Every drop from the column leaves through this nozzle, and a light beam below counts it. Drops must be small, alike and free to fall. The liquid is salt buffer at up to 0.5 bar.

Datum: the top of the seat in the plastic head, the flat end of a 12 mm turret. The hole in it is 7.7 mm at the top and narrows to 7.55 at 8 mm depth; over the first 0.9 mm its mouth flares to 8.5, as a lead-in. The drop has to form 14 mm below the datum. From 10 mm down, the nozzle must stay slim, as it hangs inside a 10 mm glass bore.

From above comes a silicone hose, 3 mm outside with 1 mm bore. It has to stay on without a clip. Users pull the nozzle out with their fingers to clean it, and no splash may get past it into the head. 600 a year.

Salt buffer and weekly cleaning call for stainless 316. All of it is round, so it is turned from bar, and the 1 mm bore, equal to the hose's, is drilled half from each end. Passivating finishes it.

The tip is 2.5 mm across and 6 long, chamfered to a 1.7 mm face. A drop that hangs from that edge holds roughly 0.03 ml.

The body is 7.4 mm, an easy fit in the seat. An O-ring of 5 x 1.5 sits in a groove of 5.2 mm, halfway down. The seat is 7.62 there, so the ring is squeezed by about a fifth: it seals and holds, yet lets go to a pull.

A collar, 12 mm across and 4 high, stops the nozzle at its depth and gives the fingers a grip. Above it a 2 mm barb, with a neck of 1.7, stretches the hose to twice its bore.

CAD program (CadQuery, mm):

```python
"""Nozzle. It pulls out by its collar, to be cleaned.
The tip ends at z = 0 and z points up; the brief's datum, under the collar, is at z = 14."""

import cadquery as cq

BREAK = 0.5
LEAD_IN = 0.4
TURRET_D = 12
TURRET_H = 8
GRIP_H = 4
NOZZLE_D = 7.4
NOZZLE_TIP_D = 2.5
NOZZLE_TIP_L = 6
NOZZLE_BORE = 1
BARB_D, BARB_NECK_D, BARB_NECK_L, BARB_L = 2, 1.7, 2, 4.5
GROOVE_D = 5.2
GROOVE_W = 2
GROOVE_Z = 10
NOZZLE_TOP = NOZZLE_TIP_L + TURRET_H + GRIP_H


def turned(points):
    """The solid of a half section of (radius, z) points."""
    return cq.Workplane("XZ").polyline(points).close().revolve(360, (0, 0, 0), (0, 1, 0))


def nozzle_ends():
    """The outline from the tip to the collar, and from the collar to the end of the hose barb."""
    r, collar, tip, barb, under = NOZZLE_D / 2, TURRET_D / 2, NOZZLE_TIP_D / 2, BARB_D / 2, NOZZLE_TOP - GRIP_H
    return ([(tip - 0.4, 0), (tip, 0.8), (tip, NOZZLE_TIP_L), (r - LEAD_IN, NOZZLE_TIP_L), (r, NOZZLE_TIP_L + LEAD_IN), (r, under), (collar - BREAK, under), (collar, under + BREAK)],
            [(collar, NOZZLE_TOP - BREAK), (collar - BREAK, NOZZLE_TOP), (barb, NOZZLE_TOP), (barb, NOZZLE_TOP + BARB_NECK_L), (barb - 0.25, NOZZLE_TOP + BARB_L)])


def ring(d, bore_d, h):
    return cq.Workplane("XY").circle(d / 2).circle(bore_d / 2).extrude(h)


lower, upper = nozzle_ends()
part = turned([(NOZZLE_BORE / 2, 0), *lower, *upper, (NOZZLE_BORE / 2, NOZZLE_TOP + BARB_L)])
for d, z, width in ((GROOVE_D, GROOVE_Z - GROOVE_W / 2, GROOVE_W), (BARB_NECK_D, NOZZLE_TOP, BARB_NECK_L)):
    part = part.cut(ring(NOZZLE_D + 1, d, width).translate((0, 0, z)))

result = part
```
